Just ahead of each elevon, a wall closes the drone's wing and holds the elevon's four hinge lugs. Lengths are measured along the hinge from the control horn, positive toward the tip.

- Stand between the skins, whose inner faces are 10.3 mm apart there. The rear face lies 6.5 mm ahead of the hinge.
- Reach from a rib at −346 mm to the wing tip at +257 mm.
- Take lugs at −270, −110, +40 and +230 mm. Their tails are 2 mm thick and 4 mm high, and are pushed in from behind.
- The hinge rod lines up the lugs while their glue is wet, so nothing here may force them.
- Worst pull on one lug: 22 N, fore and aft.
- One shape for both wings, 80 a year.

The lugs must follow the rod, so their slots are cut too large on purpose. Each is 2.6 × 4.6 mm, which leaves 0.3 mm all round the tail. The glue fills that gap once the rod has set the line.

A pull of 22 N then rests on glue round a 12 mm perimeter through 2 mm of wood: 22 / 24 = 0.9 MPa.

The web is a single strip of 2 mm birch plywood, about 604 mm long and 10.2 mm high, laser-cut. One strip keeps all four slots in one line. Its height leaves 0.05 mm for glue under each skin, and 2.8 mm of wood above and below each slot.

Slots and strip are symmetric about mid-height, so the same piece turns over for the other wing.

CAD program (CadQuery, mm):

```python
"""Rear web."""

import math
import cadquery as cq

PLY, THIN_PLY = 3, 2
ROOT_X, TIP_X = 180, 930
TRAIL_SWEEP = 15
FLAP, KNEE, EDGE = 50, 5, 0.9  # elevon's chord; half thickness at the hinge and at the trailing edge
SKIN = 0.4
RIB_X = (ROOT_X + PLY / 2, 245, 345, 480, 623, 703, 815, TIP_X - PLY / 2)
REAR_WEB = 6.5
LUG_T = 2
LUGS = {-270: 1.2, -110: 1.2, 40: 0.1, 230: 1.2}
HINGE_FLOAT = 0.3  # room each way round bushes and lugs: they are bonded with the rod through them, so no printed or cut face places them
LINK_X = 682
HORN_T = 2
BALL_W = 4
HORN_X = LINK_X - (BALL_W + HORN_T) / 2


def cos(angle):
    return math.cos(math.radians(angle))


def sin(angle):
    return math.sin(math.radians(angle))


def along_hinge(x, ahead=0.0):
    """Distance from the horn along the hinge, of the point at x on a line that far ahead of it."""
    return (x - HORN_X - ahead * sin(TRAIL_SWEEP)) / cos(TRAIL_SWEEP)


start, end = along_hinge(RIB_X[2] + THIN_PLY / 2 + 0.1, REAR_WEB), along_hinge(TIP_X - 0.3, REAR_WEB + THIN_PLY)
half = KNEE + REAR_WEB * (KNEE - EDGE) / FLAP - SKIN - 0.05
web = (
    cq.Workplane("XY")
    .polyline([(start, -half), (end, -half), (end, half), (start, half)])
    .close()
    .pushPoints([(s, 0) for s in LUGS])
    .rect(LUG_T + 2 * HINGE_FLOAT, 4 + 2 * HINGE_FLOAT)
    .extrude(THIN_PLY / 2, both=True)
)

result = web
```
